Fingers turn this sleeve to unlock a carabiner's gate. Sizes in mm from the gate's rivet toward its tip; angles at rest, from the gate's inward side toward the rivet's head at 90°.
- Gate: 7 mm bar, tapering from 6.8 to a 6.4 mm waist under the spring, 7.8 to 21.3; 9 mm shoulder, 21.3 to 24.
- Rivet: head 2.7 across, 3.5 to 5.2 off the axis; at 270° a tail to be set, out to 4.3. The head limits the turn to 100°, toward 0°.
- Frame's nose: key 4.4 wide at 180°, 26.4 to 28.9, out to 3.9. It is blocked at rest and free after the turn.
- Frame's hinge leg, 3.4 thick, needs room at the heel, up to 1.4, at 0°, while the turned gate is open.
- Return spring, 24 N mm: 8.4 across when slack, 11 to 20; its 0.6 wire leg reaches down to 7.8 at −35°, 3.8 off the axis.
- Wet, gloved hands; 100,000 a year.

It is a thin tube with little load, so I turn it from 6061-T6 bar and anodise it. The tube is 10.6 mm across. Three rolled knurl bands, 11.2 mm across, give wet gloves a grip.

Inside, a 7.1 mm land runs on the gate, an 8.6 mm chamber holds the spring, and a 9.1 mm mouth passes over the shoulder. The step between the last two, at 21 mm, catches the shoulder and keeps the sleeve from sliding off the tip. Toward the heel, the near cut-out's floor stops on the rivet's head.

The near cut-out's two edges strike the rivet's head 100° apart, and after the turn the same opening clears the hinge leg. The far cut-out is deeper, so that a tool can set the rivet. From it a 2 mm slit runs up to take the spring's leg in plain sight.

A 6 mm slot at the tip lets the key out after the turn. At rest, solid wall stands 0.65 mm outside the key. It is only 0.75 mm thick there, so the lock needs a push test.

CAD program (CadQuery, mm):

```python
"""Sleeve."""

import math

import cadquery as cq

GATE_D = 7
SHOULDER_D = 9
SHOULDER_FROM = 21.3
RIVET_HEAD_D = 2.7
TWIST = 100
SLEEVE_D, SLEEVE_BORE, SLEEVE_HEEL, SLEEVE_TIP = 10.6, 9, -3.7, 28.8
MOUTH_D, MOUTH_FROM, MOUTH_EDGE = SHOULDER_D + 0.1, SHOULDER_FROM - 0.3, 0.3
BANDS, BAND_FROM, BAND_W, BAND_PITCH = 3, 6.2, 4.6, 6
KNURL_D, KNURL_STARTS, KNURL_LEAD, KNURL_DEPTH, KNURL_OVERRUN = 11.2, 30, 90, 0.2, 0.75
KNURL_V = 0.6                                           # the groove's share of the pitch
CUTOUT_R, LUG_R = 0.5, 1
CUTOUT_FLOOR = RIVET_HEAD_D / 2 + 0.1                   # the near cut-out's two edges stop on the rivet's head
FAR_FLOOR = 2.5                                         # the far one gives room to set the rivet
LAND_D, LAND_FROM, LAND_TO = GATE_D + 0.1, 3.9, 10.3    # runs on the gate
CHAMBER_D = 8.6                                         # round the sleeve spring
SLOT_W, SLOT_FROM, SLOT_AT = 6, 24.4, 95                # lets the nose out, and in again while the hinge leg holds the sleeve twisted
SLIT_W, SLIT_TO, SLIT_AT = 2, LAND_TO + 0.3, -44        # takes the sleeve spring's leg, in the fitter's sight


def turned(body, angle):
    return body.rotate((0, 0, 0), (0, 0, 1), angle)


def knurled_band():
    """The diamonds that right-hand and left-hand V grooves leave of a band."""
    root, length = KNURL_D / 2 - KNURL_DEPTH, BAND_W + 2 * KNURL_OVERRUN
    star = []
    for k in range(2 * KNURL_STARTS):
        r, angle = root + k % 2 * KNURL_DEPTH / KNURL_V, math.pi * k / KNURL_STARTS
        star.append((r * math.cos(angle), r * math.sin(angle)))
    band = turned(cq.Workplane("XY").circle(KNURL_D / 2).circle(SLEEVE_D / 2).extrude(BAND_W), 1)
    for hand in (1, -1):
        band = band.intersect(
            cq.Workplane("XY")
            .polyline(star).close()
            .twistExtrude(length, hand * 360 * length / KNURL_LEAD)
        )
    return band


def cutout(floor):
    stop = RIVET_HEAD_D / 2
    room = (
        cq.Workplane("XZ")
        .polyline([(-SLEEVE_D, floor), (-SLEEVE_D, SLEEVE_HEEL - 1), (stop + 2, SLEEVE_HEEL - 1), (stop + 2, SLEEVE_HEEL), (stop, SLEEVE_HEEL), (stop, floor)])
        .close()
        .extrude(-SLEEVE_D)
    )
    for z, radius in ((floor, CUTOUT_R), (SLEEVE_HEEL, LUG_R)):
        room = room.edges(cq.selectors.NearestToPointSelector((stop, SLEEVE_D / 2, z))).fillet(radius)
    half = cq.Workplane("XY").box(2 * SLEEVE_D, 4 * SLEEVE_D, 4 * SLEEVE_D, centered=(False, True, True))
    room = turned(room, -TWIST / 2).intersect(half).mirror("YZ", union=True)
    return turned(room, TWIST / 2)


band, near, far = knurled_band(), cutout(CUTOUT_FLOOR), turned(cutout(FAR_FLOOR), 180)

sleeve = cq.Workplane("XY", origin=(0, 0, SLEEVE_HEEL)).circle(SLEEVE_D / 2).extrude(SLEEVE_TIP - SLEEVE_HEEL)
for bore, start, end in ((SLEEVE_BORE, SLEEVE_HEEL, LAND_FROM), (LAND_D, LAND_FROM, LAND_TO), (CHAMBER_D, LAND_TO, MOUTH_FROM), (MOUTH_D, MOUTH_FROM, SLEEVE_TIP)):
    sleeve = sleeve.cut(cq.Workplane("XY", origin=(0, 0, start)).circle(bore / 2).extrude(end - start))
sleeve = sleeve.faces(">Z").edges(cq.selectors.RadiusNthSelector(0)).chamfer(MOUTH_EDGE)
sleeve = sleeve.cut(near).cut(far)

slot = (
    cq.Workplane("YZ", origin=(0, 0, SLEEVE_TIP))
    .slot2D(2 * (SLEEVE_TIP - SLOT_FROM), SLOT_W, 90)
    .extrude(-SLEEVE_D)
)
sleeve = sleeve.cut(turned(slot, SLOT_AT))
slit = turned(cq.Workplane("XY").box(SLEEVE_D, SLIT_W, SLIT_TO, centered=(False, True, False)), SLIT_AT)

for k in range(BANDS):
    sleeve = sleeve.union(band.translate((0, 0, BAND_FROM + k * BAND_PITCH)), glue=True)

result = sleeve.cut(slit)
```
